- Closes the rear of a small stepper motor and centres its rear bearing. 100,000 a year.
- Datum: the stator stack's rear face, h = 0, h rearward. The stack is 34.02 mm across, its edge chamfered 0.1.
- Bearing: 8 mm outside, h = 0.4 to 3.4, sliding, within 0.02 mm of the stack's rim; 14 N radial. Behind it a wave washer, 7.8/6.2 mm, 0.8 high, pushes with 3 to 5 N.
- Two M2 screws at x = ±13.5 mm end at h = 4.6 and pull 250 N each. Coil ends rise beside them to h = 2.1.
- Wiring board, 31.6/13 mm, notched 4.8 wide at the screws. Solder ends at h = 3.3 and needs at least 0.4 mm of air above a 0.2 film.
- Leads leave toward +y under a hood 6.8 wide; the board's tongue there rests on the cap at h = 2.9.
- The shaft's 4 mm end must be reachable from behind.
- Room: 40 mm across, h up to 7.

The cap needs a thin floor, two bosses, a side opening and two accurate bores, so I die-cast it in A380 and turn only the fits.

The register is 34 mm across and 0.5 deep, 0.02 tight on the stack, with a seat 0.6 wide. The bearing pocket is 8.01 mm, turned in the same chucking. Its undercut lets the washer lie flat, and a 6 mm hole in its floor gives access to the shaft.

The floor is 1 mm thick and lies at h = 4, which leaves the film and the air under the solder. The screw bosses are 4 mm wide at the top, run into the outer wall and have a 0.3 chamfer to clear the coils. After their lead-in the screws find about 2.6 mm of full thread.

The window is 7 mm wide and open toward the stack, so the die draws it without a slide. Its sill at h = 2.9 carries the tongue. Walls lean 1 to 3° for the draw.

CAD program (build123d, mm):

```python
"""Rear cap. z = 0 is its outer face and z runs toward the stack, so the brief's h = 5 - z."""

import math
from build123d import *

BODY_D = 36.5
CAP_H = 5.5
ROOM_D, ROOM_FILLET, ROOM_DRAFT = 32.8, 0.5, 3  # room for the end turns
REGISTER_D = 34
REGISTER_H = 0.5
REGISTER_EDGE = 0.1
UNDERCUT_W, UNDERCUT_H = 0.5, 0.15  # at the floor of the bearing pocket
BOSS_D, BOSS_H, BOSS_EDGE = 4, 3.5, 0.3  # screw bosses, their height from the cap's outer face, chamfered to clear the coils
LEAD_IN, EDGE_BREAK = 0.3, 0.15
PILOT_H = 1.5
REAR_EDGE_R, REAR_DRAFT = 0.5, 2
WINDOW_W, WINDOW_DRAFT = 7, 1
REAR_WALL, REAR_HUB_H, HUB_D = 1, 4.3, 11.6
POCKET_FLOOR, ACCESS_D = 0.8, 6  # the hole lets a guide pin lead the rotor in, and an anvil back the shaft while the pinion goes on
SCREW_PITCH = 27
SCREW_D = 2
BEARING_D = 8
POCKET_PLAY = 0.01
FLANGE_H = 2.3
BOARD_T = 0.6
STACK_Z = CAP_H - REGISTER_H
POCKET_D = BEARING_D + POCKET_PLAY
BOARD_Z = STACK_Z - FLANGE_H - BOARD_T
SCREW_XS = (-SCREW_PITCH / 2, SCREW_PITCH / 2)
ON_BASE = (Align.CENTER, Align.CENTER, Align.MIN)


def tan(degrees):
    return math.tan(math.radians(degrees))


def half_section(points):
    """A face in the XZ plane from (radius, height) corners, to be revolved about z."""
    with BuildSketch(Plane.XZ, mode=Mode.PRIVATE) as section:
        Polygon(*points, align=None)
    return section.sketch


def cap_room(wall, hub_h):
    """What the die's core leaves free in a cap whose outer face is z = 0: a ring round the hub, less the screw bosses."""
    top, lean = CAP_H + 1, tan(ROOM_DRAFT)
    rim = lambda z: (ROOM_D / 2 + (z - STACK_Z) * lean, z)
    hub = lambda z: (HUB_D / 2 + (hub_h - z) * lean, z)
    with BuildPart(mode=Mode.PRIVATE) as bosses:
        with BuildSketch(Plane.XY.offset(wall)):
            with PolarLocations((SCREW_PITCH + ROOM_D) / 4, 2):
                SlotCenterToCenter((ROOM_D - SCREW_PITCH) / 2, BOSS_D + 2 * (BOSS_H - wall) * lean)
        extrude(amount=BOSS_H - wall, taper=ROOM_DRAFT)
        chamfer(bosses.edges().group_by(Axis.Z)[-1], BOSS_EDGE)
    with BuildPart(mode=Mode.PRIVATE) as room:
        with BuildSketch(Plane.XZ) as section:
            Polygon((0, hub_h), hub(hub_h), hub(wall), rim(wall), rim(top), (0, top), align=None)
            fillet(section.vertices().group_by(Axis.Y)[0], ROOM_FILLET)
        revolve(axis=Axis.Z)
        add(bosses.part, mode=Mode.SUBTRACT)
    return room.part


def register_section():
    """The turned seat of the stack and the rim with its broken edge, in a cap whose outer face is z = 0."""
    r, inner, top, rim = REGISTER_D / 2, ROOM_D / 2 - 1, CAP_H + 1, BODY_D / 2 - EDGE_BREAK
    return [(inner, STACK_Z), (r, STACK_Z), (r, CAP_H - REGISTER_EDGE), (r + REGISTER_EDGE, CAP_H), (rim, CAP_H), (rim + 1, CAP_H - 1), (rim + 1, top), (inner, top)]


def pocket_section(hole_d, floor, hub_h):
    """A bearing pocket with its lead-in, its undercut and the hole through its floor, in a cap whose outer face is z = 0."""
    r, out = POCKET_D / 2, -PILOT_H - 1
    undercut = [(r + UNDERCUT_H, floor), (r + UNDERCUT_H, floor + UNDERCUT_W), (r, floor + UNDERCUT_W)]
    return [(0, out), (hole_d / 2, out), (hole_d / 2, floor), *undercut, (r, hub_h - LEAD_IN), (r + LEAD_IN, hub_h), (0, hub_h)]


def rear_outside(stock=0):
    r, lean = BODY_D / 2, tan(REAR_DRAFT)
    with BuildPart(mode=Mode.PRIVATE) as outside:
        Cone(r - CAP_H * lean, r + stock * lean, CAP_H + stock, align=ON_BASE)
        fillet(outside.faces().sort_by(Axis.Z)[0].edges(), REAR_EDGE_R)
    return outside.part


def lead_window():
    """Its sill carries the board's tongue."""
    with BuildPart(mode=Mode.PRIVATE) as window:
        with BuildSketch(Plane.XY.offset(BOARD_Z)):
            with Locations((0, ROOM_D / 2)):
                Rectangle(WINDOW_W, WINDOW_W)
        extrude(amount=CAP_H, taper=-WINDOW_DRAFT)
    return window.part


def rear_body(stock=0):
    """The rear cap's outside with its room and window, rear face at z = 0; with stock, as it is cast."""
    with BuildPart(mode=Mode.PRIVATE) as cap:
        add(rear_outside(stock))
        add(cap_room(REAR_WALL, REAR_HUB_H), mode=Mode.SUBTRACT)
        add(lead_window(), mode=Mode.SUBTRACT)
    return cap.part


with BuildPart() as cap:
    add(rear_body())
    for points in (register_section(), pocket_section(ACCESS_D, POCKET_FLOOR, REAR_HUB_H)):
        revolve(half_section(points), Axis.Z, mode=Mode.SUBTRACT)
    with Locations(*[(x, 0, BOSS_H) for x in SCREW_XS]):
        CounterSinkHole(SCREW_D / 2, SCREW_D / 2 + LEAD_IN, counter_sink_angle=90)

result = cap.part
```
